The frame of an indoor drone holds four arm tubes, at 45° to its front, in clamps between two plates, and this is the upper plate. Measured from the drone's vertical axis, each arm's clamp ends 55 mm out and has M3 screws 35 and 52 mm out, 9.5 mm to either side of the arm; they are driven from below, with nobody able to reach the top, and the four at 43.5 mm sideways by 30 mm fore and aft go on into standoffs while the other twelve end at this plate. A speed controller stands above it on four M3 screws, 21.6 mm out to the front, rear and sides, and needs cooling air from below; a hard landing on one leg pushes up to 830 N into the plate in its own plane, at -20 to +40 °C, and 30 are needed a year.

The load lies in the plane, so a thin flat sheet will do. It is 1.2 mm 6061, cut by laser, tumbled and anodised.

The outline is an octagon. It reaches 57 mm along each arm, 2 mm past the clamps, with a 30 mm edge there, less its rounded corners. At the outer screws it is 40 mm wide, or 32.4 mm without the two holes, so 830 N gives 830 / (32.4 x 1.2) = 21 MPa.

Twelve screws end here and nobody can hold a nut, so their holes are 4.2 mm, for clinch nuts pressed in from above. The screws pull these tighter into the sheet. The standoffs and the speed controller get 3.4 mm clearance holes.

Air rises through a 28 mm hole in the middle and four of 20 mm, centred 38 mm out between the arms. These four miss the straight path from each clamp to the middle, and leave 2.9 mm of metal at the plate's edge.

The model, in build123d:

```python
"""Top plate."""

import math
from build123d import *

ARM_ANGLES = (45, -45, -135, 135)
M3_CLEAR = 3.4
M3_CLINCH = 4.2
PLATE_T, PLATE_REACH, PLATE_FLAT, PLATE_R = 1.2, 57, 30, 2.5
TOP_VENT = 28
TOP_WINDOW = 20
TOP_WINDOW_AT = 38
CLAMP_PITCH = 19
ROOT_CLAMPS = (35, 52)
STACK = 30.5  # the standard 30.5 mm square of drone controllers
POST_X, POST_Y = (ROOT_CLAMPS[1] + CLAMP_PITCH / 2) / math.sqrt(2), (ROOT_CLAMPS[1] - CLAMP_PITCH / 2) / math.sqrt(2)


def turned(point, angle):
    """A point of the plan, turned about the drone's axis."""
    return tuple(Vector(*point).rotate(Axis.Z, angle))[:2]


def corners(x, y):
    return [(x, y), (-x, y), (-x, -y), (x, -y)]


ROOT_HOLES = [turned((r, side * CLAMP_PITCH / 2), a) for a in ARM_ANGLES for r in ROOT_CLAMPS for side in (1, -1)]
POSTS = corners(POST_X, POST_Y)
ROOT_NUTS = [p for p in ROOT_HOLES if abs(abs(p[0]) - POST_X) > 1]
STACK_HOLES = corners(STACK / 2, STACK / 2)
ESC_HOLES = [turned(p, 45) for p in STACK_HOLES]
PLATE_CORNERS = [turned((PLATE_REACH, side * PLATE_FLAT / 2), a) for a in sorted(ARM_ANGLES) for side in (-1, 1)]

with BuildPart() as plate:
    with BuildSketch() as outline:
        Polygon(*PLATE_CORNERS, align=None)
        fillet(outline.vertices(), PLATE_R)
        Circle(TOP_VENT / 2, mode=Mode.SUBTRACT)
        with PolarLocations(TOP_WINDOW_AT, 4):
            Circle(TOP_WINDOW / 2, mode=Mode.SUBTRACT)
    extrude(amount=PLATE_T)
    with Locations(POSTS + ESC_HOLES):
        Hole(M3_CLEAR / 2)
    with Locations(ROOT_NUTS):
        Hole(M3_CLINCH / 2)

result = plate.part
```
